- Two of these per foot, 4,000 a year, clamp the heel spring of a prosthetic foot up against its main spring.
- Datum: the centre of the hole on the heel spring's lower face, 6.2 mm above the floor. The face slopes at 14.5°, falling toward the toe.
- Heel spring: 7 mm thick carbon laminate, with a 9 mm hole countersunk to 9.8 mm below. From 11 mm in front of the hole's centre its underside thins toward the toe, so the nut is fitted with a flat facing the toe.
- Main spring: 7 mm thick, directly above.
- Bolt: M6 × 18, entering from above through a 2 mm washer and tightened to 8 N·m.
- The nut must locate the heel spring, keep the thread off its fibres and stay at least 1.5 mm above the floor.
- It is held from below while the bolt is tightened.
- Bolt force: 6.7 kN when tightened, up to 13 kN in a hard step on one side. Sweat and grit reach it.

Height is the tight limit, so the nut is wide and low. Its flange is 3 mm thick at the crown and slopes to 1.5 mm at the rim, which leaves about 1.8 mm to the floor on the sloping face. It bears on some 330 mm², so 6.7 kN presses the laminate with 20 MPa.

The thread needs more length than the flange has. An 8.8 mm sleeve, 5 mm long, carries it up into the 9 mm hole and locates the spring. The sleeve ends 2 mm below the main spring, so tightening always clamps the heel spring. The bolt engages 18 - 2 - 7 - 2 = 7 mm and ends 1 mm inside the crown.

Stainless 316 stands up to sweat, but annealed bar is too soft for the hard step. The sleeve holds 5 of the 7 mm of engaged thread, so its neck carries about 13 × 5/7 = 9.3 kN on 32.5 mm², or 285 MPa, and annealed 316 yields from about 205 MPa. The nut is therefore made of cold-drawn 316 with a yield strength of at least 450 MPa, about 1.6 times the neck's stress, and the bar is bought with a certificate that shows it. Turning from 22 mm hexagon bar leaves flats for a spanner or a jig.

CAD program (build123d, mm):

```python
"""Sleeve nut. Low, wide nut under the heel spring; its sleeve locates the spring"""

from build123d import *

heel_bolt_d = 6
nut_flats = 22  # of the hexagon bar: stainless 316, cold drawn, yield strength at least 450 MPa
nut_d = 24
nut_flange, nut_rim, nut_crown_d = 3, 1.5, 12  # it thins from its crown to its rim, to clear the floor
nut_sleeve_d, nut_sleeve, nut_root_r, nut_chamfer = 8.8, 5, 0.4, 0.4  # the sleeve ends 2 short of the main spring

with BuildPart() as nut:
    with BuildSketch(Plane.XZ) as section:
        Polygon((0, -nut_flange), (nut_crown_d / 2, -nut_flange), (nut_d / 2, -nut_rim), (nut_d / 2, 0), (nut_sleeve_d / 2, 0), (nut_sleeve_d / 2, nut_sleeve), (0, nut_sleeve), align=None)
        corner = lambda x, z: section.vertices().sort_by_distance((x, z, 0))[0]
        chamfer([corner(nut_d / 2, 0), corner(nut_sleeve_d / 2, nut_sleeve)], nut_chamfer)
        fillet(corner(nut_sleeve_d / 2, 0), nut_root_r)
    revolve(axis=Axis.Z)
    with BuildSketch():
        RegularPolygon(nut_flats / 2, 6, major_radius=False)
    extrude(amount=nut_d, both=True, mode=Mode.INTERSECT)
    Hole(heel_bolt_d / 2)  # M6

result = nut.part
```
